- Braces a 15 mm shelf that stands out behind the top of an upright 25 mm plate. Both travel on a gantry's carriage, so mass counts.
- Datum: the inner corner, where the plate's back meets the shelf's underside.
- The plate has holes for M6 screws 22 and 54 mm below the datum; the shelf has them 50 and 120 mm behind it. All lie in the rib's middle plane.
- The plate's side edge is 9 mm outboard of that plane.
- The beam's top passes 178 mm below the shelf.
- A drive on the shelf tips it with up to 165 N m about the datum, shared by two ribs.
- 200 a year.

Each rib sees about 83 N m. At its root, 76 mm high and 12 mm thick, that is about 7 MPa, so stiffness and room for threads decide the sizes.

I mill it from 12 mm 6061 plate. It weighs 0.3 kg; steel would be 0.9 kg. The thickness leaves 3 mm of metal beside each M6 thread, and still keeps 3 mm inside the plate's edge. Along the shelf it is 180 mm long, well past the rear screw, and it tapers from 76 mm at the plate to 22 mm at the tip, where the moment has run out. The beam stays about 100 mm below.

The two seating edges are milled square to each other, because they set the shelf's angle. Both are tapped, so all screws go in from the plate's front and the shelf's top.

The part in OpenSCAD (millimetres):

```openscad
// Rib.

$fn = 96;

eps = 0.01;

PITCH = 1;  // M6

RIB_T = 12;
RIB_L = 180;
RIB_H = 76;
RIB_TIP = 22;
RIB_TOP_SCREWS = [50, 120];
RIB_FRONT_SCREWS = [-22, -54];

// A blind tapped hole along +z, with the drill that goes before the tap.
module tapped(m, depth, pitch = PITCH) {
    translate([0, 0, -eps]) {
        cylinder(d = m, h = depth + eps);
        cylinder(d = m - pitch, h = depth + 3 * pitch + eps);
    }
}

difference() {
    rotate([90, 0, 90])
        linear_extrude(height = RIB_T, center = true)
            polygon([
                [0, 0],
                [0, -RIB_H],
                [RIB_TIP, -RIB_H],
                [RIB_L, -RIB_TIP],
                [RIB_L, 0]
            ]);

    for (y = RIB_TOP_SCREWS)
        translate([0, y, 0])
            rotate([180, 0, 0])
                tapped(6, 16);

    for (z = RIB_FRONT_SCREWS)
        translate([0, 0, z])
            rotate([-90, 0, 0])
                tapped(6, 15);
}
```
